Design the motor mount at the tail of a small pusher aircraft. Datum: the motor's axis and the ends of two plywood frames. All sizes in mm.
- Motor: base 27.6 across, M3 threads 5.5 deep in two crossed pairs at 45 degrees to the upright. Seen from behind, the pair 16 apart rises to the right, the pair 19 apart to the left. Its shaft end needs a clear centre. Three wires of 2.2 pass side by side, 11 above the axis.
- Frames: 2 thick, 16 high, centred on the axis, inner faces 27.2 apart, drilled at the axis's height for 2.2 tapping screws 6 and 18 ahead of their ends.
- A removable cowl above is held by two such screws, 11 ahead of the frame ends and 7.1 each side of the axis, and rests 15.3 above the axis.
- Room: 34 wide, 39 high; cooling air must pass round it.
- Loads: 17 N thrust forward; a 40 N knock across the propeller, 44 behind the frame ends.
- Heat from the motor. The mount must unscrew for service. 5,000 a year.

The knock decides the shape: 40 N at 44 mm is 1.76 N·m where the mount leaves the frames. The screws are thicker than the frames, so they can't go into the frames' ends. Instead two cheeks run 22 mm forward between them and take the screws from the side.

At their root the cheeks are 3 mm thick and 15.5 mm high. Together they have about 239 mm³ of section modulus, which gives 7.4 MPa. Glass-filled nylon bears that warm, and injection moulding makes plate, cheeks and the cowl's two lugs in one piece.

The 3 mm plate leaves 5 mm of an M3 × 8 screw in the motor. It overlaps the frames' ends, which therefore take the thrust directly. The wires lie in a slot open at the top, so they drop in with their plugs on.

A rib, 4.8 mm thick at its root, leaves 4.7 mm where the rear screws bite and 4.4 mm at the front ones. Cheeks and lugs taper by 0.6 degrees to leave the mould. The 1.8 mm pilot holes run across the pull and are drilled in a jig.

The model, in CadQuery:

```python
"""Firewall: the motor mount. X runs to the right, Y up, and Z aft from the frames' ends, with the motor's axis at X = Y = 0.

Constants named X, Y and Z are the aircraft's: aft from its nose, sideways and up. The frames end at FIREWALL_X.
"""

import math
import cadquery as cq

RIGHT, LEFT = 1, -1
SIDES = (RIGHT, LEFT)
RIB_DRAFT = 0.6
PLY = 2
TAIL_SCREW_X = 267
TAIL_SCREW_Y = 7.1
PILOT_D = 1.8
COWL_LUG_W = 4.4
COWL_LUG_Z = 15.3
FIREWALL_X, FIREWALL_T, FIREWALL_D = 278, 3, 29
CHEEK_L, CHEEK_H, CHEEK_T, CHEEK_RIB_W, MOUNT_SCREW_X = 22, 15, 3, 4.8, (260, 272)  # the firewall's cheeks are screwed between the frames
MOTOR_HOLES = [(16, 45), (19, 135)]  # M3 pairs of the 16 x 19 pattern: distance, angle
PHASE_Z = 11
FRAME_Y = 14.6
FRAME_END_H = 16
FRAME_INNER_Y, FRAME_OUTER_Y = FRAME_Y - PLY / 2, FRAME_Y + PLY / 2


def tan(degrees):
    return math.tan(math.radians(degrees))


def polar(radius, degrees):
    return radius * math.cos(math.radians(degrees)), radius * math.sin(math.radians(degrees))


def pocket(x, y, length, width, mouth, floor, draft=RIB_DRAFT):
    """A drafted pocket or post between two heights, length by width at its floor."""
    grow = abs(floor - mouth) * tan(draft)
    plane = cq.Plane(origin=(x, y, mouth), xDir=(1, 0, 0), normal=(0, 0, floor - mouth))
    return (
        cq.Workplane(plane)
        .rect(length + 2 * grow, width + 2 * grow)
        .extrude(abs(floor - mouth), taper=draft)
    )


def motor_holes():
    return [polar(way * distance / 2, angle) for distance, angle in MOTOR_HOLES for way in (1, -1)]


def firewall_blank():
    """As moulded: the plate on which the frames end, the ribbed cheeks that lie between them, and the cowl's two lugs."""
    lug_l = FIREWALL_X - TAIL_SCREW_X + 3
    cheek_slim, lug_slim = (2 * length * tan(RIB_DRAFT) for length in (CHEEK_L, lug_l))
    frame_ends = (
        cq.Workplane("XY")
        .box(2 * FRAME_OUTER_Y, FRAME_END_H, FIREWALL_T, centered=(True, True, False))
        .edges("|Z").fillet(1)
    )
    lug_base = (
        cq.Workplane("XY")
        .box(2 * TAIL_SCREW_Y + COWL_LUG_W + 2, COWL_LUG_Z + 0.6, FIREWALL_T, centered=(True, False, False))
        .edges("|Z").fillet(0.8)
    )
    phase_slot = (
        cq.Workplane("XY")
        .box(8.4, 10, FIREWALL_T, centered=(True, True, False))
        .edges("|Z").fillet(1.5)
        .translate((0, PHASE_Z + 3, 0))
    )
    firewall = (
        cq.Workplane("XY")
        .circle(FIREWALL_D / 2)
        .extrude(FIREWALL_T)
        .union(frame_ends)
        .union(lug_base)
        .cut(phase_slot)
        .faces(">Z").workplane(origin=(0, 0, 0))
        .hole(2 * 3.5)
        .pushPoints(motor_holes())
        .hole(2 * 1.7)
    )
    for side in SIDES:
        firewall = (
            firewall
            .union(pocket(side * (FRAME_INNER_Y - CHEEK_T / 2), 0, CHEEK_T - cheek_slim, CHEEK_H, 0, -CHEEK_L))
            .union(pocket(side * (FRAME_INNER_Y - CHEEK_RIB_W / 2), 0, CHEEK_RIB_W - cheek_slim, CHEEK_RIB_W - cheek_slim, 0, -CHEEK_L))
            .union(pocket(side * TAIL_SCREW_Y, COWL_LUG_Z - (COWL_LUG_W + lug_slim) / 2, COWL_LUG_W, COWL_LUG_W, 0, -lug_l))
        )
    return firewall


def firewall_pilots():
    """Where each pilot hole starts, and the way it runs."""
    return [*(((side * FRAME_INNER_Y, 0, x - FIREWALL_X), (-side, 0, 0)) for side in SIDES for x in MOUNT_SCREW_X),
            *(((side * TAIL_SCREW_Y, COWL_LUG_Z, TAIL_SCREW_X - FIREWALL_X), (0, -1, 0)) for side in SIDES)]


firewall = firewall_blank()
for start, heading in firewall_pilots():
    pilot = cq.Workplane(cq.Plane(origin=start, normal=heading)).circle(PILOT_D / 2).extrude(CHEEK_RIB_W + 0.5)
    firewall = firewall.cut(pilot)

result = firewall
```
